- Closes the top of a 45 °C oven against draughts, steadies the casing round it and lets the wiring out.
- Datum: the shell's top rim, 60 mm across; angles from +x.
- Shell bore: 57.2 mm to 4.6 mm deep, narrowing to 56.1 mm at 6 mm, then 56.1 mm to 8.2 mm and 54 mm below. Three 2.4 mm radial holes lie 3 mm down, at 60, 180 and 300°, for 2.2 x 8 mm tapping screws.
- O-ring: 53.5 x 1.5 mm, to seal in the 56.1 mm bore.
- Inside: a 48 mm board 9.1 mm down, and a tube end 1.1 mm down at (11, -11), 7.4 mm wide along x.
- Ribbon: its 11.8 x 4.5 mm plug passes at (4, 8.5), long side along y. A rubber grommet follows.
- Heater leads: a 2.5 mm sleeve rises at x = 31.2 mm and must resist a pull.
- Casing: 73 mm inside, pivoting on screws 52 mm below the rim. A 100 N push 34 mm above the rim puts 100 × 86 / 53 = 162 N on this part.
- 4,000 a year.

A lid, a seal seat, casing supports and a cable clip come out of one mould. Glass-filled PBT conducts little heat and stays stiff at 45 °C.

- **Spigot:** 10 mm deep, 53.8 mm across at the O-ring. That leaves 1.15 mm for the 1.5 mm cord, a 23% squeeze. The ring sits on an open step, so the mould needs no side action, and below the screws, so their holes can't bypass it.
- **Screw pads:** three, 6 mm deep. The 1.8 mm pilots are drilled afterwards, since they lie across the mould's pull, and end blind.
- **Ears:** four at 45°, with ribs that stand 0.3 mm proud and reach the casing's wall. Two share a push that comes between them: 162 / (2 × cos 45°) = 115 N each. One that comes straight at an ear loads it with up to 162 N. The ribs may settle in time.
- **Slot:** 13 x 5.5 mm, which passes the plug with at least 0.5 mm a side.
- **Hook:** a 2.4 mm bore grips the sleeve, and a 1.7 mm throat keeps it in. The casing's wall, 1.3 mm away, then blocks the way out.

CAD program (FreeCAD, mm):

```python
"""Oven cover. The O-ring sits below the screws, whose holes are blind. The casing closes on the ears' crush ribs, which keep it from rocking.
The oven leads' sleeve is pressed into the hook on the rim, which takes any pull on the leads."""

import math
import FreeCAD as App
import Part
from FreeCAD import Vector

ROOT_R = 0.5
HOUSING_R = 39
WALL = 2.5
DRAFT = 1
OVEN_D = 60
SEAL_D = 56.1
MOUTH_D = 57.2
MOUTH_H = 4.6
COVER_T, COVER_PLAY, SPIGOT_D, SPIGOT_H, SPIGOT_BORE, SHOULDER_H = 2.5, 0.2, 53.8, 10, 50, 6
PAD_W, PAD_L, PILOT_L, COVER_SCREW_DROP, COVER_ANGLES = 4.4, 8, 8.7, 3, (60, 180, 300)
EARS, EAR_W, RIB_R, RIB_H = 4, 6, 1, 0.3
RIBBON_AT = (-11, 8.5)
SLOT_AT, SLOT_L, SLOT_W, SLOT_R = (4, RIBBON_AT[1]), 13, 5.5, 1  # it passes the JST PH plug, 11.8 x 4.5
HOOK_BORE, HOOK_THROAT, HOOK_REACH = 2.4, 1.7, 4
HOOK_X = (OVEN_D + HOOK_BORE) / 2
UP = Vector(0, 0, 1)

inside, slope = SPIGOT_BORE / 2, math.tan(math.radians(DRAFT))
shoulder, collar, step = (SEAL_D - COVER_PLAY) / 2, (MOUTH_D - COVER_PLAY) / 2, MOUTH_H - COVER_PLAY


def radial(angle, radius, z):
    """A place on a round wall, its z axis pointing outward."""
    turn = App.Placement(Vector(), App.Rotation(UP, angle))
    return turn * App.Placement(Vector(radius, 0, z), App.Rotation(Vector(0, 1, 0), 90))


def slant(x, y, angle, height=COVER_T):
    """A line of a drafted wall, from z = 0 to the height, leaning towards the angle."""
    inset = abs(height) * slope
    a = math.radians(angle)
    return Part.makeLine(Vector(x, y, 0), Vector(x + inset * math.cos(a), y + inset * math.sin(a), height))


def drafted(sides, height=COVER_T):
    """The solid within a ring of drafted walls, closed at z = 0 and at the height."""
    caps = []
    for z in (0, height):
        rim = [e for f in sides for e in f.Edges
               if len(e.Vertexes) == 2 and all(abs(v.Z - z) < 1e-6 for v in e.Vertexes)]
        caps.append(Part.Face(Part.Wire(Part.sortEdges(rim)[0])))
    skin = Part.makeCompound(sides + caps)
    skin.sewShape()
    return Part.makeSolid(skin.Shells[0])


def disc(tip, x, y, turn):
    """A drafted disc with a tip at each ear. The tip on +x leaves the disc at (x, y) and (x, -y), where its wall faces the angle turn."""
    a = math.degrees(math.atan2(y, x))
    sector = tip + [
        slant(x, y, 180 + a).revolve(Vector(x, y, 0), UP, turn - a),
        slant(x, -y, 180 - turn).revolve(Vector(x, -y, 0), UP, turn - a),
        slant(x, y, 180 + a).revolve(Vector(), UP, 360 / EARS - 2 * a),
    ]
    return drafted([f.rotated(Vector(), UP, i * 360 / EARS) for i in range(EARS) for f in sector])


# ears, longer than needed
y = EAR_W / 2
x = math.sqrt((OVEN_D / 2) ** 2 - y ** 2)
reach = Vector(HOUSING_R - x, 0, 0)
top_y = y - COVER_T * slope
end = Part.Face(Part.makePolygon([
    Vector(HOUSING_R, -y, 0), Vector(HOUSING_R, y, 0),
    Vector(HOUSING_R, top_y, COVER_T), Vector(HOUSING_R, -top_y, COVER_T), Vector(HOUSING_R, -y, 0)]))
eared = disc([slant(x, y, 270).extrude(reach), slant(x, -y, 90).extrude(reach), end], x, y, 90)

# the round that ends the ears, with the crush ribs
ear_r, rib_x = HOUSING_R - WALL - RIB_H, HOUSING_R - WALL - RIB_R
x = (ear_r ** 2 - RIB_R ** 2 + rib_x ** 2) / (2 * rib_x)
y = math.sqrt(ear_r ** 2 - x ** 2)
turn = math.degrees(math.atan2(y, x - rib_x))
rib = slant(x, -y, 180 - turn).revolve(Vector(rib_x, 0, 0), UP, 2 * turn)
ribbed = disc([rib], x, y, turn)

cover = eared.common(ribbed).rotated(Vector(), UP, 180 / EARS)

# hook
hook = Part.makeBox(2 * HOOK_REACH, EAR_W, COVER_T, Vector(HOOK_X - HOOK_REACH, -EAR_W / 2, 0))
cover = cover.fuse(hook).removeSplitter()
bore = Part.makeCylinder(HOOK_BORE / 2, COVER_T, Vector(HOOK_X, 0, 0))
throat = Part.makeBox(HOOK_REACH, HOOK_THROAT, COVER_T, Vector(HOOK_X, -HOOK_THROAT / 2, 0))
cover = cover.cut(bore.fuse(throat))
corners = [e for e in cover.Edges if e.CenterOfMass.x > HOOK_X and e.BoundBox.ZLength > COVER_T / 2]
cover = cover.makeFillet(ROOT_R, corners)

# spigot
section = [(0, 0), (inside, 0), (inside + SPIGOT_H * slope, -SPIGOT_H), (SPIGOT_D / 2 - (SPIGOT_H - SHOULDER_H) * slope, -SPIGOT_H),
           (SPIGOT_D / 2, -SHOULDER_H), (shoulder - (SHOULDER_H - step) * slope, -SHOULDER_H), (shoulder, -step),
           (collar - step * slope, -step), (collar, 0), (collar, COVER_T), (0, COVER_T), (0, 0)]
spigot = Part.Face(Part.makePolygon([Vector(r, 0, z) for r, z in section])).revolve(Vector(), UP, 360)
root = [e for e in spigot.Edges if isinstance(e.Curve, Part.Circle) and abs(e.Curve.Radius - inside) < 1e-6]
spigot = spigot.makeFillet(1, root)
cover = cover.fuse(spigot).removeSplitter()

# pads for the screws
x, y = (PAD_L - PAD_W) / 2, PAD_W / 2
pad = drafted([
    slant(x, -y, 90, -SHOULDER_H).revolve(Vector(x, 0, 0), UP, 180),
    slant(x, -y, 90, -SHOULDER_H).extrude(Vector(-2 * x, 0, 0)),
    slant(-x, y, 270, -SHOULDER_H).revolve(Vector(-x, 0, 0), UP, 180),
    slant(-x, y, 270, -SHOULDER_H).extrude(Vector(2 * x, 0, 0)),
], -SHOULDER_H)
pad = pad.translated(Vector(shoulder - PAD_L / 2 - 0.4, 0, 0))
cover = cover.multiFuse([pad.rotated(Vector(), UP, a) for a in COVER_ANGLES]).removeSplitter()

# the ribbon's slot in the oven cover
slot = Part.makeBox(SLOT_W, SLOT_L, COVER_T, Vector(SLOT_AT[0] - SLOT_W / 2, SLOT_AT[1] - SLOT_L / 2, 0))
slot = slot.makeFillet(SLOT_R, [e for e in slot.Edges if e.BoundBox.ZLength > COVER_T / 2])
cover = cover.cut(slot)

for a in COVER_ANGLES:
    pilot = Part.makeCylinder(0.9, PILOT_L, Vector(), Vector(0, 0, -1))
    cover = cover.cut(pilot.transformed(radial(a, OVEN_D / 2, -COVER_SCREW_DROP).toMatrix()))

result = cover
Part.show(result)
```
